Job: join a balancer's pull rod to the pin on a robot's lower arm. The pull reaches 30 kN along the rod, and the eye swings about 190° on the pin at up to 135°/s.

Take the pin's axis as datum, with the middle of the bearing as zero across. The bearing is a bought, sealed spherical roller bearing: 80 mm outside, 28 wide, so it lies from −14 to +14. Its outer ring sits in your part. The rod is 60 mm thick. Its end face is 80 mm from the pin's axis and has an M24 thread on the centre line.

The eye works between two lugs whose inner faces stand at ±28. The arm's body comes within 62 mm of the pin's axis. Dust and hose water reach it. One per robot, 1,200 robots a year.

The pull of 30 kN reverses its direction on the arm but always runs along the rod, so the eye needs a ring and a short neck. I cast it in ductile iron in sand, with draft to both sides from the middle, and paint it.

The ring is 110 mm across and 40 mm thick. That keeps 7 mm from the arm's body and 8 from each lug. Beside the bearing two walls of 15 mm remain: 30,000 / (2 × 15 × 40) = 25 N/mm².

The bearing's seat is bored from one side only, down to −14. A 70 mm hole goes on through and leaves a shoulder that sets the bearing in the middle.

The neck narrows to 38 mm and is faced at 80 mm from the pin, where the rod butts against it. An M24 thread, 29 mm deep, takes a stud from the rod.

The part in CadQuery (millimetres):

```python
"""Rod eye."""

import math
import cadquery as cq

STOCK = 4  # left on a casting wherever it is machined
DRAFT = 2  # degrees, on cast bosses and walls, which look upright
SEAT_GRIP = 0.03  # off a bearing's seat
LEAD_IN = 0.8
PITCH = 3
TAP_DRILL = 21
DRILL_POINT = 140


def polar(r, angle, centre=(0, 0)):
    return (centre[0] + r * math.cos(math.radians(angle)), centre[1] + r * math.sin(math.radians(angle)))


BEARING_OUTSIDE, BEARING_WIDTH = 80, 28  # BS2208

EYE_NECK = 80
EYE_HALF = BEARING_WIDTH / 2
EYE_HEIGHT = 20  # to each side of the parting
EYE_R = 55
CORNER_R = 8
CORNER = (-EYE_NECK - STOCK + CORNER_R, 12)
EDGE = 4


def rod_eye_casting():
    """A form whose outline holds at the parting, drafted to both ends."""
    # the outward normal of the straight flank between the eye and the neck's corner
    flank = math.degrees(math.atan2(CORNER[1], CORNER[0]) - math.acos((EYE_R - CORNER_R) / math.hypot(*CORNER)))
    eye = polar(EYE_R, flank)
    on = polar(CORNER_R, flank, CORNER)
    middle = polar(CORNER_R, (flank + 180) / 2, CORNER)
    off = polar(CORNER_R, 180, CORNER)
    return (
        cq.Workplane("XY")
        .moveTo(eye[0], -eye[1])
        .threePointArc((EYE_R, 0), eye)
        .lineTo(*on)
        .threePointArc(middle, off)
        .lineTo(off[0], -off[1])
        .threePointArc((middle[0], -middle[1]), (on[0], -on[1]))
        .close()
        .extrude(EYE_HEIGHT, taper=DRAFT)
        .faces(">Z")
        .edges()
        .fillet(EDGE)
        .mirror("XY", union=True)
    )


# bearing seat and shaft hole
seat_r = (BEARING_OUTSIDE - SEAT_GRIP) / 2
shaft_r = 70 / 2
bore = (
    cq.Workplane("XZ")
    .polyline([
        (0, -EYE_HEIGHT),
        (shaft_r, -EYE_HEIGHT),
        (shaft_r, -EYE_HALF),
        (seat_r, -EYE_HALF),
        (seat_r, EYE_HEIGHT - LEAD_IN),
        (seat_r + LEAD_IN, EYE_HEIGHT),
        (0, EYE_HEIGHT),
    ])
    .close()
    .revolve(360, (0, 0), (0, 1))
)

# neck face
neck_face = cq.Workplane("YZ", origin=(-EYE_NECK, 0, 0)).circle(62 / 2).extrude(-STOCK - 1)

# neck thread
thread_r = 24 / 2
drill_r = TAP_DRILL / 2
thread_end = -EYE_NECK + 29
drilled_to = thread_end + 2 * PITCH
neck_thread = (
    cq.Workplane("XY")
    .polyline([
        (-EYE_NECK, 0),
        (-EYE_NECK, thread_r),
        (thread_end, thread_r),
        (thread_end, drill_r),
        (drilled_to, drill_r),
        (drilled_to + drill_r / math.tan(math.radians(DRILL_POINT / 2)), 0),
    ])
    .close()
    .revolve(360, (0, 0), (1, 0))
)

result = rod_eye_casting().cut(bore).cut(neck_face).cut(neck_thread)
```
